- Purpose: the shaft on which a toothed lever swings, in a small gauge movement.
- Runs in two brass plates, each 0.8 mm thick, with inner faces 7.0 mm apart and reamed 1.50 mm holes.
- Carries the lever: 0.6 mm thick, with a 2.40 mm hole, its rear face 1.6 mm in front of the rear plate's inner face. The lever must stand square and never shift on the shaft.
- Motion: 26 degrees to and fro, at least 100,000 times, without oil.
- Load: about 0.1 N sideways.
- Play wanted: 0.03 mm on diameter, about 0.3 mm endways in total.
- Quantity: 50,000 a year.

The lever has to stay square on a shaft with little grip length, so I seat it against a broad collar, 3.6 mm in diameter. Its seat is 2.38 mm, and a lip in front is swaged out to 2.9 mm to clamp it. In front of the lip the shaft drops to 2 mm, which lets the lever slide on from that end.

Between its shoulders the shaft is 6.7 mm long, leaving 0.3 mm of end float. The pivots are 1.47 mm in diameter and 1.1 mm long: the plate's 0.8 mm plus that float, so they always fill their bearings.

The two pivots must be in line, and turning from rod gives that together with the clean shoulders. I use C260, though leaded brass cuts faster, because the lip has to spread without splitting.

The model, in OpenSCAD:

```openscad
// Sector arbor. z points to the front, and z = 0 lies 3 mm in front of the rear plate's inner face.

$fn = 96;

STEP_LEVEL = 4;
END_PLAY = 0.15;
PLATE_GAP = 7;
LEVER_T = 0.6;  // the lever's thickness
LEVER_LEVEL = -1.4;
STAKE_H = 0.4;
SHAFT_D = 2;
PIVOT_HOLE = 1.5;
PIVOT_L = 1.1;
PIVOT_PLAY = 0.03;
COLLAR_D = 3.6;
SECTOR_HOLE = 2.4;
SEAT_PLAY = 0.02;
SWAGE = 0.5;
REAR_LEVEL = STEP_LEVEL - PLATE_GAP;
PIVOT_D = PIVOT_HOLE - PIVOT_PLAY;
PIVOT = [PIVOT_D, PIVOT_L];
SHAFT_REAR = REAR_LEVEL + END_PLAY;
SHAFT_FRONT = STEP_LEVEL - END_PLAY;
ARBOR_STEPS = [
    PIVOT,
    [COLLAR_D, LEVER_LEVEL - SHAFT_REAR],
    [SECTOR_HOLE - SEAT_PLAY, LEVER_T],
    [SECTOR_HOLE + SWAGE, STAKE_H],
    [SHAFT_D, SHAFT_FRONT - LEVER_LEVEL - LEVER_T - STAKE_H],
    PIVOT
];

function length_before(steps, i) = i == 0 ? 0 : length_before(steps, i - 1) + steps[i - 1][1];

// A round piece along z from start; each step is [diameter, length].
module stepped(start, steps) {
    profile = [
        for (i = [0 : len(steps) - 1], end = [0, 1])
            [steps[i][0] / 2, start + length_before(steps, i + end)]
    ];
    top = start + length_before(steps, len(steps));
    rotate_extrude()
        polygon(concat([[0, start]], profile, [[0, top]]));
}

stepped(SHAFT_REAR - PIVOT_L, ARBOR_STEPS);
```
